This part joins a slit valve's gate to its stem, in vacuum at 1e-6 Pa and up to 150 °C. Measure from the stem's end face and axis, seat below.

The 35 mm stem is bevelled to 13 above the axis at its end. It has an oblong spigot 28 x 6, 4 long, centred 4.5 above the axis, and two M8 threads 7 below it, 15 apart. These take vented screws with low heads, 5 high, on 0.8 washers. The gate starts 12 ahead of the end face. Its back lies 4 above the axis, under a 0.5 shim, with M6 threads 37 ahead at 0 and ±80 across, and slots for 6 mm dowels at ±100. The gate must be toed 0.75° toward the seat and stay level on the stem.

The seat pushes the gate up with 3.3 kN, 42 ahead. The part must pass a 222 x 45 slot when fitted to the stem, and the chamber wall is 17.65 below the axis. We build 300 a year.

The gate hangs under a tongue and the stem pushes from behind, so the section is an L: a wall 11.5 thick and 30 high, and a tongue 8.5 thick reaching 48 forward, both 216 long. I mill it from 316LN plate. At the wall the tongue sees 3.3 kN x 30.5 mm over a 216 x 8.5 section, about 39 MPa.

The upward load opens the joint at the bottom, so the low M8 screws resist it on a 20 mm lever: 139 N m gives about 3.5 kN each. Their heads sink 6 mm, because the gate begins 0.5 mm ahead of the wall. The rear face is cut at 0.75°, which gives the toe without a tapered shim. A close oblong socket, 4.5 deep, keeps the gate level, and a 3 mm hole vents it. The dowel holes are reamed to 5.97 for a press fit.

CAD program (OpenSCAD, mm):

```openscad
// Stem head.

$fn = 96;

eps = 0.01;
PRESS = 0.03;
LEAD = 0.8;
SIDES = [-1, 1];
CLEAR = [[3, 3.4], [4, 4.5], [5, 5.5], [6, 6.6], [8, 9]];
CBORE = [[4, 8], [5, 10], [6, 11], [8, 14]];
GATE_BACK = 4;  // above the stem's axis
GATE_BOLT_X = 125;
GATE_BOLT_Y = [-80, 0, 80];
GATE_SINK = 5;
GATE_DOWEL_Y = [-100, 100];
GATE_DOWEL_D = 6;
GATE_SHIM_T = 0.5;  // chosen from 0.2 to 0.8 on the test seat to set the clamping force
HEAD_X = 88;
HEAD_L = 216;
HEAD_W = 48;
HEAD_T = 30;
HEAD_WALL = 11.5;
TONGUE = 8.5;
HEAD_TOP = GATE_BACK + GATE_SHIM_T + TONGUE;
TOE = 0.75;  // degrees toward the seat, which pushes the gate back 1.9 and so lays it flat
SPIGOT = [28, 6];
SPIGOT_Z = 4.5;
SOCKET_H = 4.5;
VENT_D = 3;
VENT_Z = 2.2;
HEAD_SCREWS = [for (s = SIDES) [s * 7.5, -7]];
HEAD_SINK = 6;

module drilled(d, depth) {
    translate([0, 0, -depth])
        cylinder(d = d, h = depth + eps);
}

module counterbored(m, sink) {
    drilled(lookup(m, CLEAR), HEAD_T);
    translate([0, 0, -sink])
        cylinder(d = lookup(m, CBORE), h = sink + 1);
}

module spigot() {
    translate([0, SPIGOT_Z])
        hull()
            for (s = SIDES)
                translate([s * (SPIGOT[0] - SPIGOT[1]) / 2, 0])
                    circle(d = SPIGOT[1]);
}

// the toed rear face: x across the head, y up, z out of the face
module rear() {
    rotate([0, -TOE, 0])
        rotate([90, 0, -90])
            children();
}

module blank() {
    translate([0, 0, HEAD_TOP - TONGUE])
        hull() {
            translate([-HEAD_W, -HEAD_L / 2, 0])
                cube([2 * HEAD_W, HEAD_L, TONGUE - LEAD]);
            translate([LEAD - HEAD_W, LEAD - HEAD_L / 2, 0])
                cube([2 * (HEAD_W - LEAD), HEAD_L - 2 * LEAD, TONGUE]);
        }
    translate([-HEAD_WALL, -HEAD_L / 2, HEAD_TOP - HEAD_T])
        cube([2 * HEAD_WALL, HEAD_L, HEAD_T - LEAD]);
}

module head() {
    difference() {
        blank();
        rear()
            translate([-HEAD_L / 2 - 1, -HEAD_W, 0])
                cube([HEAD_L + 2, 2 * HEAD_W, 2 * HEAD_W]);
        for (y = GATE_BOLT_Y)
            translate([GATE_BOLT_X - HEAD_X, y, HEAD_TOP])
                counterbored(6, GATE_SINK);
        for (y = GATE_DOWEL_Y)
            translate([GATE_BOLT_X - HEAD_X, y, HEAD_TOP])
                drilled(GATE_DOWEL_D - PRESS, HEAD_T);
        rear() {
            translate([0, 0, -SOCKET_H])
                linear_extrude(SOCKET_H + eps)
                    spigot();
            translate([0, VENT_Z, 0])
                drilled(VENT_D, HEAD_WALL + 1);  // vents the socket
            translate([0, 0, -HEAD_WALL])
                rotate([0, 180, 0])
                    for (p = HEAD_SCREWS)
                        translate(p)
                            counterbored(8, HEAD_SINK);
        }
    }
}

head();
```
